- Surrounds a 20 mm square sliding stem and takes the squeeze of the wedge that locks it.
- Datum: the stem's axis.
- Front and back: two bars, 18 x 6 mm, their outer faces 17.7 mm from the axis. A 6 mm rivet goes through the front one at mid-height. The back one holds an M6 set screw that is put in and turned from outside.
- Right: a friction lining whose back is 12 mm from the axis.
- Left: a steel wedge 10 mm wide, thick end up, taper 3 degrees. Its back is 15.3 mm from the axis at the bottom edge. It slides up 8 mm to free the stem.
- A spring hooks over the top and bottom edges, 38 mm apart.
- Loads: the wedge spreads the walls with up to 410 N; the stem drags with 75 N up or down.
- Indoors, 100 needed yearly.

The neighbours ask for a closed box, 27.3 x 35.4 mm inside and 38 mm high, that does not open under 410 N. It is 3 mm mild steel strip, bent round a mandrel with R3 corners and butt welded away from the rivet.

The wedge needs a seat at its own taper. This is milled into the left wall over the full height at 3 degrees. Its flat is 11 mm wide, which leaves the wedge 0.5 mm on each side. A bent band varies in width, so the cut is measured from the right wall, against which the stem is squeezed.

The seat thins the wall from 3 mm at the bottom to 1 mm at the top. That is the weak spot, and it has to be proved with the hardest pull.

The front hole is 6.2 mm for the rivet. The back one is 8 mm, so that the M6 screw passes freely into its bar.

CAD program (CadQuery, mm):

```python
"""Upper collar."""

import cadquery as cq

STEM = 20
PLAY = 0.2  # a side, in the guide, set by the guide screws
COLLAR_H, COLLAR_T, COLLAR_R = 38, 3, 3
STRAP_T = 6
PAD_T = 2
BUTTON_T = 1.5
GUIDE_HOLE = 8
GUIDE_AT = STEM / 2 + PLAY
STRAP_Y = GUIDE_AT + BUTTON_T
COLLAR_Y = STRAP_Y + STRAP_T
RIVET_HOLE = 6.2
CATCH_T, CATCH_W, TAPER = 3.8, 10, 3  # thick at the collar's bottom
SEAT_W, SEAT_R = CATCH_W + 1, 8
GIB_T = 0.4
LINING_T, SQUEEZE = 1, 0.1  # friction lining on the gib; what the two linings give when locked
COAT_ROOM = 0.2  # left beside the wedge for the linings' glue and the coats on wedge and stem
GIB_X = -STEM / 2 + SQUEEZE - LINING_T - GIB_T  # the gib's back when it is flat
FACE_X = GIB_X - COAT_ROOM  # the catch's face toward the stem
SEAT_X = FACE_X - CATCH_T  # its back at the collar's bottom


def band(near, far, half, t, r, h):
    middle = cq.Workplane("XY", origin=((near - far) / 2, 0, 0))
    outer = middle.box(near + far + 2 * t, 2 * (half + t), h).edges("|Z").fillet(r + t)
    inner = middle.box(near + far, 2 * half, h).edges("|Z").fillet(r)
    return outer.cut(inner)


UPPER_BAND = (STEM / 2 + PAD_T, -SEAT_X, COLLAR_Y, COLLAR_T, COLLAR_R)


def collar(sizes):
    """Drilled in front for its rivet, and behind for a guide screw to pass."""
    part = band(*sizes, COLLAR_H)
    for side, d in ((-1, RIVET_HOLE), (1, GUIDE_HOLE)):
        drill = (
            cq.Workplane("XZ", origin=(0, side * (COLLAR_Y + COLLAR_T), 0))
            .circle(d / 2)
            .extrude(side * 2 * COLLAR_T)
        )
        part = part.cut(drill)
    return part


# The wedge's seat, sunk in the wall at its taper over the whole height
seat = (
    cq.Workplane("XY", origin=(SEAT_X, 0, -COLLAR_H / 2))
    .transformed(rotate=(0, -TAPER, 0))
    .center(SEAT_R, 0)
    .slot2D(SEAT_W + 2 * SEAT_R, 2 * SEAT_R, 90)
    .extrude(2 * COLLAR_H)
)

result = collar(UPPER_BAND).cut(seat)
```
